All cables and air lines enter a small robot through this panel on the back of its base. The rental users plug and unplug it weekly. Datum: the panel's centre, seen from inside, x to the right, y up.

- Base: rear face 112 high, 196 wide at the foot and 192 at the top, opening 170 × 89, M4 threads at x −89, 24 and 89, y ±48.5.
- Two 42-pole connectors: flange 43 × 93, cut-out 35 × 60, M4 screws 32 × 83 apart. Their cable hoods' levers need 57 mm each, side by side.
- Two M10 air fittings, 17 mm across flats.
- Round user socket: Ø20 hole, two M3 screws 36.8 apart.
- On the inside: a board 60 × 40 (M3, 52 × 32), a battery 18 × 34 (two M3, 26 apart, 12 beside its middle) and an M4 earth terminal.
- Plugging force about 100 N.
- Everything must come away in one piece with the panel.
- 600 a year.

The panel has to hold threads through weekly plugging and also be an earth point, so it is 3 mm mild steel with conductive yellow zinc, not paint. At 600 a year the laser cuts it without tooling, and a jig guides the taps.

It measures 192 × 108, so it is as wide as the top of the base's rear face and stays 2 mm inside its upper and lower edges. The connectors stand at x −65 and −5: 60 mm apart, so both levers close with 3 mm between them. That puts the second connector's flange across the middle, which is why the base's middle screws lie at x 24.

The right side takes the rest. The board sits at the top, the user socket below it at (48, −20), and the air fittings 22 mm apart at x 74. The battery's threads are at x 33.5, and the earth thread lies between the connectors. Everything on the inside stays within the 170 × 89 opening, so the panel lifts off complete.

CAD program (CadQuery, mm):

```python
"""Connector plate, drawn from outside: x runs opposite to the brief's x, and from_behind() turns the brief's places over. z = 0 is the inner face."""

import math
import cadquery as cq

CLEAR = {3: 3.4, 4: 4.5, 5: 5.5, 6: 6.6}
PLATE = (192, 108, 3)
PLATE_SCREWS = [(y, z) for y in (-89, 24, 89) for z in (-48.5, 48.5)]
SOCKET_HOLES = (32, 83)
SOCKET_CUT = (35, 60)
SOCKET_Y = (-65, -5)  # 60 apart, so that both cable hoods' levers close, which are 57 wide
AIR_INLETS = [(74, -10), (74, -32)]
AIR_THREAD = 10
USER_INLET = (48, -20)
BOARD_AT = (50, 21)
BOARD_HOLES = (52, 32)
BATTERY, BATTERY_AT, EARTH_AT = (18, 34), (21.5, -19), (-35, -35)
USER_HOLE = 20
USER_SCREWS = [(-13, -13), (13, 13)]


def from_behind(spots):
    return [(-y, z) for y, z in spots]


def socket_bolts():
    return [(y + a * SOCKET_HOLES[0] / 2, b * SOCKET_HOLES[1] / 2) for y in SOCKET_Y for a in (-1, 1) for b in (-1, 1)]


BOARD_BOLTS = [(a * BOARD_HOLES[0] / 2, b * BOARD_HOLES[1] / 2) for a in (-1, 1) for b in (-1, 1)]
BATTERY_BOLTS = [(0, s * (BATTERY[1] / 2 - 4)) for s in (-1, 1)]
PLATE_M3 = [(BOARD_AT[0] + y, BOARD_AT[1] + z) for y, z in BOARD_BOLTS] + [(BATTERY_AT[0] + BATTERY[0] / 2 + 3 + y, BATTERY_AT[1] + z) for y, z in BATTERY_BOLTS]
PLATE_M3 += [(USER_INLET[0], USER_INLET[1] + s * math.hypot(*USER_SCREWS[0])) for s in (-1, 1)]


sockets = (
    cq.Workplane("XY")
    .pushPoints(from_behind([(y, 0) for y in SOCKET_Y]))
    .rect(*SOCKET_CUT)
    .extrude(PLATE[2])
    .edges("|Z")
    .fillet(1.5)
)

plate = (
    cq.Workplane("XY")
    .box(*PLATE, centered=(True, True, False))
    .edges("|Z")
    .fillet(3)
    .cut(sockets)
)

result = (
    plate.faces(">Z")
    .workplane(origin=(0, 0, PLATE[2]))
    .pushPoints(from_behind(PLATE_SCREWS))
    .hole(CLEAR[4])
    .pushPoints(from_behind(AIR_INLETS))
    .hole(AIR_THREAD + 0.5)
    .pushPoints(from_behind([USER_INLET]))
    .hole(USER_HOLE)
    .pushPoints(from_behind(PLATE_M3))
    .hole(3)
    .pushPoints(from_behind([EARTH_AT, *socket_bolts()]))
    .hole(4)
)
```
